In a circuit breaker, the handle's crank pushes the latch through this connecting piece, and both its ends must turn freely.

Sideways positions x are from the pole's middle plane.

- Hole in the handle drum: 1.65 mm, open at the drum's face at x = 4.8.
- Hole in the latch: 1.65 mm, from x = 2.2 to 5.0.
- Hole centres 15.05 mm apart, axes parallel.
- It is dropped in from the cover's side. A rib of the cover at x = 8.95 then keeps it in place.
- Thrust about 30 N in service. If the handle is forced against welded contacts, 95 N, or 190 N when this pole alone is welded.
- 4,000 operations, indoors, unlubricated.
- 200,000 a year.

Both holes open to the same side, so one bent wire can be link and pivots at once: a U, with no rivets or clips. The cover's rib does the keeping.

The shank has to run beside the drum and latch, so the load bends it. The middle of the leg's seat in the drum is about 5.1 mm from the shank's axis. At 95 N that is 485 N mm on a modulus of 0.33 mm³, or about 1,500 MPa with the direct pull. Hard-drawn 1.5 mm spring steel wire stands this. At 190 N it would bend for good, a known shortfall: the same sum gives about 3,000 MPa, and the handle could move toward off over closed contacts. Before it is made, the wire must go up to 2 mm, which brings 190 N down to about 1,300 MPa. Both holes then grow to 2.15 mm, the rib moves back to x = 9.2, and the cover's other rib, over the latch's pin, is cut back 0.4 mm on the side toward the link.

The legs are 7 mm long, and the bends have a 3 mm radius on the centre line, twice the wire. That leaves 4 mm of straight leg, from x = 1 to 5, so the latch rides on straight wire over its whole width. The shank runs at x = 8, 0.2 mm short of the rib.

The part in OpenSCAD (millimetres):

```openscad
// Link. The origin is where the axes of the drum's leg and the shank cross: x = 0 here is x = 8 from the pole's middle plane.

$fn = 96;

AXLE = [-62, 33];
PIVOT = [-47.5, 52];
CRANK = 4.3;
CRANK_ON = 68;
LINK_D = 1.5;
LINK_BEND = 3;
LINK_LEG = 7;
EYE = [-11.8, 0];
eps = 0.01;

function polar(radius, angle) = radius * [cos(angle), sin(angle)];

PIN_ON = AXLE + polar(CRANK, CRANK_ON);
LINK_L = norm(PIVOT + EYE - PIN_ON);

module rod(length) {
    cylinder(d = LINK_D, h = length);
}

module bend() {
    rotate_extrude(angle = 90)
        translate([LINK_BEND, 0])
            circle(d = LINK_D);
}

module link() {
    // legs
    for (y = [0, LINK_L])
        translate([-LINK_LEG, y, 0])
            rotate([0, 90, 0])
                rod(LINK_LEG - LINK_BEND + eps);

    // bends
    translate([-LINK_BEND, LINK_BEND, 0])
        rotate([0, 0, -90])
            bend();
    translate([-LINK_BEND, LINK_L - LINK_BEND, 0])
        bend();

    // straight between the bends
    translate([0, LINK_BEND - eps, 0])
        rotate([-90, 0, 0])
            rod(LINK_L - 2 * LINK_BEND + 2 * eps);
}

link();
```
